Two upright pieces join a rotary actuator to the disc below it that carries a vacuum frame for solar modules. The actuator's shaft ends in a flange of 84 mm on each side, 168 mm apart over their outer faces, each with four evenly spaced M8 threads at 35 mm radius, which stand at 45° to the upright when the frame is level; the disc is 270 mm across, and its top lies 65 mm below the shaft's axis. Each piece passes on half of the actuator's 800 N m and about 1 kN of hanging load while it swings 45° either way. It works outdoors, and 120 are needed a year.

Each plate lies flat against a flange and stands on the disc, so it needs four holes and a straight foot. I cut it from 8 mm S355.

The top is round, with a 55 mm radius about the shaft's axis, which leaves 15.5 mm of steel outside the 9 mm screw holes. From there the edges spread in tangents to a foot 140 mm long. At that distance from its centre the disc is still about 197 mm across, so there is room for a weld round both ends.

The actuator's share of 400 N m bends the foot, with its 8 × 140² / 6 = 26,100 mm³, by only 15 MPa. Each screw takes 400 / (4 × 0.035) = 2.9 kN across it. The plate has no central hole, since nothing has to pass through, and laser cutting gives the finished shape.

CAD program (CadQuery, mm):

```python
"""Tilt fork."""

import math
import cadquery as cq

TILT_D = 110
TILT_BOLT_R = 35
DISC_Y = -75
DISC_T = 10
TAB_T = 8
CLEAR = {3: 3.4, 4: 4.5, 5: 5.5, 6: 6.6, 8: 9, 10: 11, 12: 13.5, 16: 17.5, 20: 22}  # ISO 273 clearance holes


def polar(r, angle, at=(0, 0)):
    return (at[0] + r * math.cos(math.radians(angle)), at[1] + r * math.sin(math.radians(angle)))


def bearing_to(a, b):
    return math.degrees(math.atan2(b[1] - a[1], b[0] - a[0]))


def tangent(point, centre, r, hand):
    """Where a line from a point touches a circle; hand 1 passes it on the left."""
    return polar(r, bearing_to(centre, point) - hand * math.degrees(math.acos(r / math.dist(point, centre))), centre)


def lug(left, right, centre, r):
    """An ear from a base line to a round end."""
    return (
        cq.Workplane("XY")
        .moveTo(*left)
        .lineTo(*tangent(left, centre, r, 1))
        .threePointArc((centre[0], centre[1] + r), tangent(right, centre, r, -1))
        .lineTo(*right)
        .close()
    )


plate = (
    lug((-70, DISC_Y + DISC_T), (70, DISC_Y + DISC_T), (0, 0), TILT_D / 2)
    .polarArray(TILT_BOLT_R, 45, 360, 4)
    .circle(CLEAR[8] / 2)
    .extrude(TAB_T / 2, both=True)
)

result = plate
```
